This part closes the open end of a hydraulic cylinder, guides its 25 mm rod and stops the piston at full stroke, where the push reaches 30 kN. Measured inward from the barrel's end, there is an M44 x 1.5 thread for 16 mm, an undercut to 20 mm, a taper to 27 mm and then a 40 mm bore, plain but for a ramped relief, 41.6 mm across, from 40 to 52 mm. In the relief a 5 mm oil hole, centred at 46 mm, must stay open when the piston stops at 50 mm. Outside, the rod's eye comes within 23 mm of the barrel's end. It must hold 240 bar, 360 in proof, and keep mud out; 2,000 are needed a year.

Sealing, guiding and stopping all have to be true to one axis, so this is one turned piece. It is ductile iron, and the rod runs directly in its bore.

The 50 mm flange, 10 mm thick, seats on the barrel's end. Behind it come the M44 thread and a 39.9 mm body that centres in the plain bore. That body carries a groove for an O-ring and back-up ring, beyond the taper. The innermost 8 mm is a nose of only 32 mm diameter. It stops the piston at 50 mm and lets oil flow round it from the hole. The nose bears with 30 kN / 313 mm² = 96 MPa.

Inside, a groove holds the rod seal, with 37 mm of guiding bore on its oil side. A wiper sits in a recess at the outer face. Two 5 mm holes in the flange's rim take a pin spanner.

The part in FreeCAD (millimetres):

```python
"""Gland. z = 0 is the nose's inner end and z runs outward; the barrel's end is at z = 50."""

import FreeCAD as App
import Part
from FreeCAD import Vector

BORE, BARREL_D, BARREL_L, ROD_D, STROKE = 40, 50, 457, 25, 350
RUN_PLAY = 0.08
CHAMFER = 1
PISTON_Z = 21
PISTON_L = 36
MOUTH_D = 44
GLAND_Z = PISTON_Z + PISTON_L + STROKE
GLAND_IN, FLANGE_T, GLAND_NOSE, GLAND_THREAD, GLAND_RELIEF = BARREL_L - GLAND_Z, 10, (32, 8), 18, (41.5, 3)
O_GROOVE = (35.2, 5.6)
O_GROOVE_Z = 13
CUP_GROOVE, CUP_GROOVE_Z, WIPER_SEAT, SPANNER_HOLE = (33, 6.3), 37, (33, 5), (5, 4)


def step(d, z, length):
    """A round step on the z axis."""
    return Part.makeCylinder(d / 2, length, Vector(0, 0, z))


def is_rim(edge, d, z):
    """Whether the circular edge has that diameter and that height."""
    return abs(2 * edge.Curve.Radius - d) < 0.01 and abs(edge.Curve.Center.z - z) < 0.01


RIMS = [(BORE - RUN_PLAY, GLAND_NOSE[1]), (MOUTH_D, GLAND_IN - GLAND_THREAD), (BARREL_D, GLAND_IN + FLANGE_T)]

gland = step(GLAND_NOSE[0], 0, GLAND_NOSE[1])  # stops the piston and keeps the port open
gland = gland.multiFuse([
    step(BORE - RUN_PLAY, GLAND_NOSE[1], GLAND_IN - GLAND_THREAD - GLAND_NOSE[1]),
    step(MOUTH_D, GLAND_IN - GLAND_THREAD, GLAND_THREAD - GLAND_RELIEF[1]),
    step(GLAND_RELIEF[0], GLAND_IN - GLAND_RELIEF[1], GLAND_RELIEF[1]),
    step(BARREL_D, GLAND_IN, FLANGE_T),
]).removeSplitter()
circles = [e for e in gland.Edges if isinstance(e.Curve, Part.Circle)]
gland = gland.makeChamfer(CHAMFER, [e for e in circles if any(is_rim(e, d, z) for d, z in RIMS)])

o_groove = step(BORE, O_GROOVE_Z, O_GROOVE[1]).cut(step(O_GROOVE[0], O_GROOVE_Z, O_GROOVE[1]))
spanner_hole = Part.makeCylinder(
    SPANNER_HOLE[0] / 2,
    SPANNER_HOLE[1],
    Vector(BARREL_D / 2 - SPANNER_HOLE[1], 0, GLAND_IN + FLANGE_T / 2),
    Vector(1, 0, 0),
)

gland = (
    gland.cut(o_groove)
    .cut(step(ROD_D, 0, GLAND_IN + FLANGE_T))
    .cut(step(CUP_GROOVE[0], CUP_GROOVE_Z, CUP_GROOVE[1]))
    .cut(step(WIPER_SEAT[0], GLAND_IN + FLANGE_T - WIPER_SEAT[1], WIPER_SEAT[1]))
    .cut(spanner_hole)
    .cut(spanner_hole.mirror(Vector(0, 0, 0), Vector(1, 0, 0)))
    .removeSplitter()
)

result = gland
Part.show(result)
```
